The user resets a camera by pressing a small button in a recess; it works a switch on the board behind. Distances in mm along the button's axis, from the inner face of the wall it passes through, positive outward.

- Wall: 0 to 1.4, with a Ø3.0 hole. The recess outside is about 3.9 deep.
- Switch: its plunger's tip is at −1.3, measures 1.7×0.8, and is centred 1.6 to one side of the axis, with the 0.8 pointing that way. It moves 0.2, needs 1.6 N and springs back by itself.
- The board lies 2.3 or more from the axis on that side; over a width of 7.4 its edge is cut back to −1.5.
- The button goes in from inside and can't fall out. It must not hold the switch down, whatever the tolerances, nor be pressed by a hand that grips the camera.
- 100,000 a year.

Since the switch has its own spring, the button can be one loose piece, trapped between wall and switch. It is moulded in ABS, parted at the flange's face.

The stem is 2.7 mm across at its tip, drafted, and 2.9 mm long. It stands 1.5 mm above the recess' floor, where a fingernail or pen reaches it, yet stays about 2.4 mm below the surface, out of a gripping hand's way. Its end is rounded by 0.4 mm.

The switch sits 1.6 mm off the axis, and this decides the flange. The plunger's far corners lie 2.17 mm out, so a radius of 2.2 mm just covers them.

The flange is 0.9 mm thick in a space of 1.3 mm. The 0.4 mm left over is free play, so moulding and soldering errors don't keep the switch pressed. A straight press moves 0.6 mm in all. But the switch pushes back to one side of the axis, and the stem has about 0.26 mm of clearance in a hole 1.4 mm long, so the button tips by up to 9° and its end moves about 0.8 mm. That still leaves 0.7 mm of it above the recess' floor. A round button works at any angle and needs no key.

The model, in FreeCAD:

```python
"""Reset button."""

import math
import FreeCAD as App
import Part
from FreeCAD import Vector

PIN_DRAFT = 0.7
RESET_D = 2.8
RESET_FLANGE_D = 4.4
RESET_PLAY = 0.4
PIN_SLOPE = math.tan(math.radians(PIN_DRAFT))


def post(d, tip, root):
    """A boss or a core pin: d across at its tip, drafted toward its root."""
    radii = (d / 2, d / 2 + abs(root - tip) * PIN_SLOPE)
    return Part.makeCone(*(radii if tip < root else radii[::-1]), abs(root - tip), Vector(0, 0, min(tip, root)))


def make_reset_button():  # z points outward from the flange's outer face, which rests on the wall's inner face
    flange_t = 1.3 - RESET_PLAY
    button = Part.makeCylinder(RESET_FLANGE_D / 2, flange_t, Vector(0, 0, -flange_t))
    button = button.fuse(post(RESET_D - 0.1, 2.9, 0)).removeSplitter()
    top = [e for e in button.Edges if e.CenterOfMass.z > 2.9 - 0.01]
    return button.makeFillet(0.4, top)


result = make_reset_button()
Part.show(result)
```
